- A sleeve hides a robot's neck and keeps dust and fingers out while the head turns ±90° and nods ±30°.
- All sizes are from the neck's centre, where both axes meet.
- Below: a fixed round plate, 136 mm across, from 95 to 103 mm under the centre. A 6 mm band clamp is available there.
- Round it: the body covers' neckline, a fixed edge. Its radius is 82 mm at the sides (50 below), 63.5 at 45° to 60° (63 to 67 below) and 72 at front and back (77.5 below).
- Above: the head's collar, a hollow sphere of 66 mm radius that moves with the head and must not rub. With the nod at 0°, its lower edge is 2 mm above the centre under chin and nape, and 24 mm above it at the sides.
- Inside: moving brackets sweep a radius of 50 mm, up to 36 mm above the centre.
- Indoors, 10 to 35 °C. 30 a year.

The sleeve stands still and only the collar moves, so nothing has to fold. Its upper end is a ball of 65 mm radius about the neck's centre. That leaves 1 mm to the collar wherever it is over the ball. At 30° of nod the collar's edge rises to 35 mm above the centre on one side, still on the ball, and sinks to 31 mm under it on the other. That is 2 mm past the ball's lower end, and there only about 0.6 mm is left. The ball ends 36 mm above the centre, where its opening is still 51.6 mm in radius and clears the brackets.

Lower down the boot swells to follow the neckline and is 0.7 mm larger than it all round, so it presses against the edge and closes the gap. Above that it draws in to a waist of 57.5 mm radius.

The cuff is 0.1 mm smaller in radius than the plate. The clamp sits on it, under a 1 mm bead.

I mould it in EPDM with a 2.1 mm wall, in a two-part mould round a mandrel. The belly is wider than the cuff, and the rubber stretches as it is stripped off.

The model, in CadQuery:

```python
"""Neck boot."""

import math
import cadquery as cq

SPINE = dict(top=602)
NECK_PLATE = 8
NECK_Z = 705  # where pan meets tilt
BOOT = dict(cuff=70, bead=1, wall=2.1, squeeze=0.7, waist=(57.5, 674), ball=65, top=741)
NECKLINE_EDGE = [(0, 82, 655), (10, 79, 653.5), (20, 72.5, 650), (30, 66.5, 646.5), (45, 63.5, 642), (60, 63.5, 638), (75, 66.5, 633), (90, 72, 627.5)]  # angle from the x axis, which points to the robot's side; radius; height


def polar(r, degrees, z=0.0):
    return cq.Vector(r * math.cos(math.radians(degrees)), r * math.sin(math.radians(degrees)), z)


def between(rows, x):
    """The values at x on curves that pass through the rows (x, values...) and never overshoot them."""
    k = min(max(sum(row[0] <= x for row in rows) - 1, 0), len(rows) - 2)
    h = rows[k + 1][0] - rows[k][0]
    t, out = (x - rows[k][0]) / h, []
    for i in range(1, len(rows[0])):
        rate = [(rows[n + 1][i] - rows[n][i]) / (rows[n + 1][0] - rows[n][0]) for n in (max(k - 1, 0), k, min(k + 1, len(rows) - 2))]
        p, q = (2 * a * b / (a + b) if a * b > 0 else 0 for a, b in zip(rate, rate[1:]))
        out.append((1 + 2 * t) * (1 - t) ** 2 * rows[k][i] + t * (1 - t) ** 2 * h * p + t * t * (3 - 2 * t) * rows[k + 1][i] + t * t * (t - 1) * h * q)
    return out


def boot_flank(angle):
    """The boot's outside as a curve of radius and height, at an angle round the neck."""
    r, z = between(NECKLINE_EDGE, abs((angle + 90) % 180 - 90))
    (waist, waist_z), r = BOOT["waist"], r + BOOT["squeeze"]
    cuff, cuff_z = BOOT["cuff"] - 0.5, SPINE["top"] + NECK_PLATE + 2
    belly = [(cuff + (r - cuff) * swell, cuff_z + (z - cuff_z) * rise) for swell, rise in ((0, 0), (0.1, 0.25), (0.5, 0.5), (0.95, 0.8), (1, 1))]
    shoulder = [(r + (waist - r) * inward, z + (waist_z - z) * rise) for inward, rise in ((0.12, 0.14), (0.4, 0.28), (0.74, 0.46), (0.98, 0.74))]
    low, high = (math.degrees(math.asin((height - NECK_Z) / BOOT["ball"])) for height in (waist_z + 2, BOOT["top"]))
    ball = [polar(BOOT["ball"], low + (high - low) * k / 8) + cq.Vector(0, NECK_Z) for k in range(9)]
    return cq.Edge.makeSpline([cq.Vector(*p) for p in belly + shoulder] + ball)


def boot_body(inset=0.0):
    """All that lies within the boot's outside, or within its wall."""
    flanks, angles, rings = [], range(0, 360, 10), 30
    for angle in angles:
        flank = boot_flank(angle)
        stations = [(flank.positionAt(k / rings), flank.tangentAt(k / rings)) for k in range(rings + 1)]
        points = [p + (cq.Vector(-way.y, way.x) if 0 < k < rings else cq.Vector(-1 / way.y, 0)) * inset for k, (p, way) in enumerate(stations)]
        flanks.append([polar(p.x, angle, p.y) for p in points])
    low, plate, radius = SPINE["top"], SPINE["top"] + NECK_PLATE, BOOT["cuff"]
    cuff = [(radius - inset, low), (radius - inset, plate + 2)] if inset else [(radius, low), (radius, plate - 0.5), (radius + BOOT["bead"], plate + 0.5), (radius + BOOT["bead"], plate + 2)]
    hoops = [cq.Edge.makeSpline(list(ring), periodic=True, parameters=list(range(len(angles) + 1))) for ring in zip(*flanks)]
    skirt = cq.Solid.makeLoft([cq.Wire.assembleEdges([hoop]) for hoop in hoops])
    collar = cq.Workplane("XZ").polyline([(0, low), *cuff, (0, plate + 2)]).close().revolve(360, (0, 0, 0), (0, 1, 0))
    return cq.Workplane(obj=skirt).union(collar)


outside, inside = boot_body(), boot_body(BOOT["wall"])

result = outside.cut(inside)
```
